On top of an aquarium lamp a fan blows down between cooling fins. This part keeps fingers out of it and makes the air run along the fins. Datum: the fan's axis; x along the fins, y to the rear.

- Fan: 50 mm square, 47.2 mm bore, M3 screws on a 40 mm square. Its top face stands 0.5 mm above the fins.
- The channels to be roofed lie between y = -30 and 39 mm. The fins run to x = ±174 mm, and the air must be able to leave upwards over the last 60 mm or more at each end.
- A block stands at x = ±20 mm, from y = 36.5 mm backwards.
- A cable gland, 13 mm across, stands at x = 100, y = 54 mm.
- At most 5 mm may be added above the fan.
- Damp air, drips from above; 10,000 a year.

One flat piece can be both grille and roof. I blank and pierce it from 1.5 mm 5052-H32 and anodise it. It is held by the fan's own four screws, in 3.4 mm holes.

It is 200 mm long, so it roofs the channels for 100 mm each way and leaves 74 mm open at each end for the air. Across the fins it runs from y = -33 to 43 mm, which covers all the channels and stays clear of the gland. A notch 44 mm wide, cut back to y = 35.5 mm, passes the block, which covers the rear channel there, with 1 mm in front and 2 mm at each side.

Seven slots, 4 mm wide at 7 mm pitch, fill the fan's round bore; the outer ones are shorter to follow it. A finger can't enter 4 mm. The webs between them are 3 mm, twice the sheet's thickness, which suits piercing. Corners are rounded to 3 mm.

CAD program (FreeCAD, mm):

```python
"""Fan guard."""

import math
import FreeCAD as App
import Part
from FreeCAD import Vector

FINS, FIN_PITCH = 7, 10
BAY_WALL_Y, BAY_Y = 28, 42  # wall behind the rear channel, and the block's middle; these and the fins' y count from the lamp's middle, 12 behind the fan's axis
FIN_YS = [BAY_WALL_Y - FIN_PITCH * (k + 1) for k in range(FINS)]
RIB_YS = (FIN_YS[5], FIN_YS[1])
CLEAR = {3: 3.4, 4: 4.5, 8: 9}  # clearance holes
FAN_P = 40
FAN_BORE = 47.2
FAN_Y = sum(RIB_YS) / 2
FAN_HOLES = [(x * FAN_P / 2, y * FAN_P / 2) for x in (-1, 1) for y in (-1, 1)]
GUARD_L, GUARD_T, GUARD_R, GUARD_FRONT, GUARD_BACK = 200, 1.5, 3, -33, 43  # edges from the fan's axis
VENTS, VENT_W, VENT_PITCH = 7, 4, 7
ARM_W = 35
MOUNT_W = 40


def mirrored(half):
    return half + [(-x, y) for x, y in reversed(half)]


def vents():
    """The guard's slots fill the fan's bore: (y, half the distance between the end centres)."""
    ys = [VENT_PITCH * (k - VENTS // 2) for k in range(VENTS)]
    return [(y, round(math.sqrt(((FAN_BORE - VENT_W / 2) / 2) ** 2 - y ** 2))) for y in ys]


def guard_outline():
    x, notch, notch_y = GUARD_L / 2, MOUNT_W / 2 + 2, BAY_Y - FAN_Y - ARM_W / 2 - 1  # the notch clears the mount block
    return mirrored([(x, GUARD_FRONT), (x, GUARD_BACK), (notch, GUARD_BACK), (notch, notch_y)])


def slot(y, half):
    r = VENT_W / 2
    a, b = Vector(-half, y - r, -1), Vector(half, y - r, -1)
    c, d = Vector(half, y + r, -1), Vector(-half, y + r, -1)
    wire = Part.Wire([
        Part.LineSegment(a, b).toShape(),
        Part.Arc(b, Vector(half + r, y, -1), c).toShape(),
        Part.LineSegment(c, d).toShape(),
        Part.Arc(d, Vector(-half - r, y, -1), a).toShape(),
    ])
    return Part.Face(wire).extrude(Vector(0, 0, GUARD_T + 2))


points = [Vector(x, y, 0) for x, y in guard_outline()]
guard = Part.Face(Part.makePolygon(points + points[:1])).extrude(Vector(0, 0, GUARD_T))
guard = guard.makeFillet(GUARD_R, [e for e in guard.Edges if e.BoundBox.ZLength > GUARD_T / 2])
for y, half in vents():
    guard = guard.cut(slot(y, half))
for x, y in FAN_HOLES:
    guard = guard.cut(Part.makeCylinder(CLEAR[3] / 2, GUARD_T + 2, Vector(x, y, -1)))

result = guard
Part.show(result)
```
